Design the upper bumper shell of a 1.34 t tow tractor. Datum: nose point on the floor; x sideways, y rearward, z up, in mm.

A separate low bar, z 50 to 150, covers the nose back to y = 280 and is joined to the shell there. Its outer faces run from (0, 0) to (±460, 149), then straight back; the shell continues them. Skirts carry on flush from y = 626. The hood's edge is at z = 415.2.

A safety scanner needs a clear view between z = 150 and 210, round the nose to y = 300 on both sides. Side rails, outer faces at x = ±450, begin at y = 470 and have M12 threads at y = 550, z = 180 and 295. A 25 mm stay with an M10 thread ends square behind the left face at (31, 21, 265). The tractor can push against a pillar with 4.6 kN. Build 400 a year.

The rails stand 10 mm inside the skirts, so 10 mm plate bolts on flush without packing. S235 is laser-cut flat, bent three times with a 15 mm inside radius, and welded to the low bar.

In front the shell is a band from z = 210 to 415, which leaves the scanner's view open. The opening runs back to y = 320, with 20 mm corner radii that begin at y = 300. Behind y = 280 the sides reach down to z = 50 and meet the bar's ends.

Four 13.5 mm holes fit the rails and one 11 mm hole the stay. The stay matters: it nearly halves the free span of the nose. With 4.6 kN in the middle of the longer span, 520 mm from the stay to the far corner, the band sees 4,600 × 520 / 4 / 3,417 = 175 MPa, below yield. The cut edges get a 0.3 mm chamfer, because people brush past them.

The model, in CadQuery:

```python
"""Bumper."""

import math
import cadquery as cq


def sin(a):
    return math.sin(math.radians(a))


def cos(a):
    return math.cos(math.radians(a))


def tan(a):
    return math.tan(math.radians(a))


CLEAR = {3: 3.4, 4: 4.5, 5: 5.5, 6: 6.6, 8: 9, 10: 11, 12: 13.5, 16: 17.5}
EDGE_BREAK = 0.3  # on large plates: routed where they can be screwed down flat, else cut with a hand bevelling tool
HALF_WIDTH = 460
CLEARANCE = 50
NOSE_ANGLE, SKIN, SKIN_BEND = 18, 10, 15
CORNER_Y = HALF_WIDTH * tan(NOSE_ANGLE)
FACET = cq.Plane((0, 0, 0), (cos(NOSE_ANGLE), sin(NOSE_ANGLE), 0), (sin(NOSE_ANGLE), -cos(NOSE_ANGLE), 0))
BUMPER_TOP = 415
SCAN_SLOT_END, SCAN_SLOT_Z, BUMPER_BAR_END = 320, (150, 210), 280
BUMPER_BOLTS = [(550, 295), (550, 180)]
NOSE_SCREW = (36, 265)
BAY_FRONT = 625
BUMPER_END = BAY_FRONT - 1


def prism(half_width, nose_y, r):
    """The full outline of the bumper, with its three bends rounded."""
    corner_y = nose_y + half_width * tan(NOSE_ANGLE)
    path = [
        (-half_width, BUMPER_END),
        (-half_width, corner_y),
        (0, nose_y),
        (half_width, corner_y),
        (half_width, BUMPER_END),
    ]
    return (
        cq.Workplane("XY", origin=(0, 0, CLEARANCE))
        .polyline(path)
        .close()
        .extrude(BUMPER_TOP - CLEARANCE)
        .edges("|Z and (not >Y)")
        .fillet(r)
    )


# bent skin
part = prism(HALF_WIDTH, 0, SKIN_BEND + SKIN).cut(
    prism(HALF_WIDTH - SKIN, SKIN / cos(NOSE_ANGLE), SKIN_BEND)
)

# scanner slot
slot = (
    cq.Workplane("YZ", origin=(0, 0, sum(SCAN_SLOT_Z) / 2))
    .rect(2 * SCAN_SLOT_END, SCAN_SLOT_Z[1] - SCAN_SLOT_Z[0])
    .extrude(HALF_WIDTH, both=True)
    .edges("|X")
    .fillet(20)
)
part = part.cut(slot)

# chamfers on the cut edges of both faces, not across the thickness or along the bends
upright = part.edges("|Z").filter(lambda e: e.Center().y > BUMPER_BAR_END)
part = part.edges("(not |X) and (not |Z)").add(upright).chamfer(EDGE_BREAK)

# screw holes
bolts = cq.Workplane("YZ").pushPoints(BUMPER_BOLTS).circle(CLEAR[12] / 2).extrude(HALF_WIDTH, both=True)
nose_screw = cq.Workplane(FACET).pushPoints([NOSE_SCREW]).circle(CLEAR[10] / 2).extrude(-SKIN)
part = part.cut(bolts).cut(nose_screw)

# the bar under the scanner slot is bent by itself, butt-welded on and ground flush
bar = cq.Workplane("XY").box(
    4 * HALF_WIDTH, BUMPER_BAR_END, sum(SCAN_SLOT_Z) / 2, centered=(True, False, False)
)
result = part.cut(bar)
```
